- Seals the spout of a reagent dispenser between uses; pushed on and pulled off downward with two fingers, often gloved.
- Datum: the nozzle's tip, heights upward.
- Nozzle: cone 3.3 mm across at the tip, growing 6 % of its length, up to 5.5 mm, held to ±0.035 mm. Then a 5.8 mm flange, and from 7 mm a 6 mm tube.
- Tether: a flat eye 0.4 mm thick with a 13 mm hole, 13.4 mm above the tip. It must stay on the cap.
- The arm's lower edge is 19.3 mm above the tip.
- Must hold 2 bar if someone pumps against it, yet come off with 10 to 30 N.
- Acids and solvents at 15 to 40 °C; steam at 121 °C.
- 20,000 a year.

The cap must seal by a push and hold by friction alone. Its socket copies the nozzle's 6 % taper, 0.02 mm tight, over 3.5 mm. At 2 bar the liquid pushes with only 0.2 × 9.6 = 1.9 N, well under the 10 N that frees it.

With both cones within ±0.035 mm the wedging place moves by up to 0.07 / 0.06 = 1.2 mm. The socket therefore runs on 1.7 mm below the tip, so the cap wedges before it bottoms.

Moulded PVDF gives the stiffness that this grip needs, and bears acids and steam. It swells in ketones such as acetone, so that part of the solvent range is not met.

Above the cone the bore opens to 6.8 mm and clears the tube by 0.4 mm a side. A 0.7 mm groove takes the tether's eye, between a 15.4 mm top flange and a 13.8 mm lip that the 13 mm hole snaps over. Ten flutes on the body give wet gloves a hold.

CAD program (CadQuery, mm):

```python
"""Closure cap. Origin on top. It clears the tube and seals on the nozzle's cone; the groove takes the tether's eye."""

import cadquery as cq

PLAY = 0.15  # a side, between mouldings
TUBE_D = 6
TUBE_END = 4
NOZZLE_L = 7
TIP_D, TIP_TAPER, TIP_GRIP, TIP_FIT, TIP_ROOM = 3.3, 0.06, 3.5, 0.02, 1.7  # the cap wedges on the nozzle's cone
CAP_TOP = 12.7
CAP_H = 19.2
CAP_D = 15.4
CAP_NECK = 12
CAP_FLUTES, CAP_FLUTE_TOP, CAP_BELLY = 10, -4.6, -11
STRAP_T = 0.4
STRAP_Z = 10.4
CAP_GROOVE = (CAP_TOP - STRAP_Z - STRAP_T / 2 - PLAY, CAP_TOP - STRAP_Z + STRAP_T / 2 + PLAY)


def spin(*points):
    """Revolves an (r, z) profile about the upright axis; a third figure rounds that corner."""
    profile = cq.Sketch().polygon([p[:2] for p in (*points, points[0])])
    for r, z, radius in (p for p in points if len(p) == 3):
        profile = profile.vertices(cq.selectors.NearestToPointSelector((r, z, 0))).fillet(radius).reset()
    return cq.Workplane("XZ").placeSketch(profile).revolve(360, (0, 0, 0), (0, 1, 0))


r, neck, free, tip = CAP_D / 2, CAP_NECK / 2, TUBE_D / 2 + 0.4, TUBE_END - NOZZLE_L - CAP_TOP
socket = [((TIP_D - TIP_FIT + TIP_TAPER * z) / 2, tip + z) for z in (TIP_GRIP, -TIP_ROOM)]

flute = (
    cq.Workplane("XZ")
    .polyline([(2.8, -CAP_H), (4.5, CAP_BELLY), (5, CAP_FLUTE_TOP), (r, CAP_FLUTE_TOP), (r, -CAP_H)])
    .close()
    .extrude(1, both=True)
    .intersect(cq.Workplane("XY", origin=(0, 0, -CAP_H)).rect(4 * r, 1.3).extrude(CAP_H, taper=0.6))
)
flutes = cq.Workplane("XY").polarArray(0, 0, 360, CAP_FLUTES).eachpoint(lambda loc: flute.val().moved(loc))

cap = spin(
    (0, -CAP_H), (3.4, -CAP_H, 1), (5.5, CAP_BELLY, 12), (neck, CAP_FLUTE_TOP), (neck + 0.9, -4.2), (neck + 0.9, -CAP_GROOVE[1]),
    (neck, -CAP_GROOVE[1]), (neck, -CAP_GROOVE[0]), (r, -CAP_GROOVE[0]), (r, 0, 0.7), (4.6, 0), (free + 0.1, -2.6),
    (free, tip + NOZZLE_L - 1.6), *socket, (0, tip - TIP_ROOM),
).cut(flutes)

result = cap
```
